On each side of a driverless carrier, one arm carries a drive wheel and a castor and swings 3° each way, so that both stay on the floor. Dimensions are in mm from the wheel's axle.

- Pivot tube: 50 outside, 190 behind, 50 above.
- Castor: axis 370 behind, under a 105 long steel pad whose top is 72 above.
- Gearbox: 84 pilot; six M6 threads on a 108 circle, at 45° steps without top and bottom. Its flange ends 50 below the axle, and nothing may hang lower.
- Frame top: 175 above. It is backed for end stops 190 before and behind the pivot. The stops are bought, 40 across and 20 high, with M8 × 20 studs.
- Frame cross plate: 260 behind, with a slot 28 wide that ends 121 above.
- Second cross plate: 135 behind, 6 thick, with its lower edge 101 above.

The wheel pushes up with 4.7 kN at worst, 60 outboard of the arm. Yearly need: 600.

A flat plate does the whole job: 15 mm S235, laser-cut. At the pivot it is 92 mm high around a 50.4 mm hole. The wheel's 4.7 kN on a 190 mm lever bends it there to about 50 MPa. The same force, 60 mm to the side, twists the 97 mm high section next to the tube with 282 Nm, or about 43 MPa.

Both stop seats lean by 3°, so each buffer meets the frame with its whole face at the end of the swing. Their M8 studs screw into the plate's edge, with 3.5 mm of steel left on either side.

The ring round the gearbox has a 66 mm radius and is cut flat 50 mm below the axle. Between the stop seats the upper edge dips, and it passes about 15 mm under the end of the cross plate's slot and about 16 mm under the second cross plate.

Tube and castor pad are welded on first. The gearbox seat is milled afterwards, so that welding cannot pull it out of true.

The part in CadQuery (millimetres):

```python
"""Rocker. About the axle: the gearbox ring, the pivot and the castor arm behind it, and a buffer seat over each end."""

import math
import cadquery as cq

SIDES = (-1, 1)  # for the buffer seats: front, rear
CLEAR = {3: 3.4, 4: 4.5, 5: 5.5, 6: 6.6, 8: 9, 10: 11}  # ISO 273 medium
PITCH = {3: 0.5, 4: 0.7, 5: 0.8, 6: 1, 8: 1.25, 10: 1.5}
COVER_T = 4
COVER_Z, COVER_H = 88, 172
PLATE = 6
THICK = 12
BULKHEAD_X = -260
WHEEL_D = 150
GEAR_PILOT = 84
GEAR_FLATS = 100
GEAR_PCD = 108
CASTOR_X = 370
CASTOR_H = 135
PIVOT_X, PIVOT_Z, ROCK = -190, 125, 3  # 10 up and down at the wheel
ROCKER_T, ROCKER_RING_R, ROCKER_BACK, ROCKER_HEEL = 15, 66, 105, 62
BOSS_D = 50
BOSS_WELD_GAP = 0.4
BUFFER_H = 20
BUFFER_STUD = 20
BUFFER_ARM = 190
BUFFER_SEAT_L = 56
TOP_Z = COVER_Z + COVER_H - COVER_T
WEB_TOP = TOP_Z - PLATE
AXLE_Z = WHEEL_D / 2
SEAT_TOP = CASTOR_H + THICK


def ring(d, count, start=0):
    return [(d / 2 * math.cos(a), d / 2 * math.sin(a)) for a in (math.radians(start + 360 * k / count) for k in range(count))]


def buffer_seat(s):
    """The plane of a buffer seat, its normal up out of the rocker."""
    return cq.Plane(
        cq.Location((PIVOT_X, PIVOT_Z - AXLE_Z, ROCKER_T / 2))
        * cq.Location((0, 0, 0), (0, 0, 1), s * ROCK)
        * cq.Location((-s * BUFFER_ARM, WEB_TOP - BUFFER_H - PIVOT_Z, 0))
        * cq.Location((0, 0, 0), (1, 0, 0), -90)
    )


def seat_ends(seat):
    return [seat.toWorldCoords((x, 0, 0)).toTuple()[:2] for x in (BUFFER_SEAT_L / 2, -BUFFER_SEAT_L / 2)]


GEAR_HOLES = [(x, y) for x, y in ring(GEAR_PCD, 8) if abs(y) < GEAR_FLATS / 2]
BUFFER_SEATS = [buffer_seat(s) for s in SIDES]

front, rear = (seat_ends(seat) for seat in BUFFER_SEATS)
arm, pivot = SEAT_TOP - AXLE_Z, PIVOT_Z - AXLE_Z
outline = [
    (0, -ROCKER_RING_R), (55, 0), (55, 70), *front, (-75, 75), (BULKHEAD_X, ROCKER_BACK), *rear,
    (rear[1][0], arm), (ROCKER_HEEL - CASTOR_X, arm), (PIVOT_X - 25, pivot - 40),
]

flat = (
    cq.Workplane("XY")
    .box(ROCKER_RING_R - PIVOT_X, AXLE_Z - GEAR_FLATS / 2, ROCKER_T, centered=False)
    .translate((PIVOT_X, -AXLE_Z, 0))
)

rocker = (
    cq.Workplane("XY")
    .polyline(outline).close()
    .extrude(ROCKER_T)
    .edges("|Z")
    .edges(cq.selectors.BoxSelector((-CASTOR_X, -100, -1), (100, 200, ROCKER_T + 1)))
    .fillet(12)
    .union(cq.Workplane("XY").circle(ROCKER_RING_R).extrude(ROCKER_T))
    .cut(flat)
    .pushPoints([(0, 0)]).circle(GEAR_PILOT / 2).cutThruAll()
    .pushPoints(GEAR_HOLES).circle(CLEAR[6] / 2).cutThruAll()
    .pushPoints([(PIVOT_X, pivot)]).circle((BOSS_D + BOSS_WELD_GAP) / 2).cutThruAll()
)

for seat in BUFFER_SEATS:
    for d, depth in ((8, BUFFER_STUD + 3), (8 - PITCH[8], BUFFER_STUD + 7)):
        rocker = rocker.cut(cq.Workplane(seat).circle(d / 2).extrude(depth, both=True))

result = rocker
```
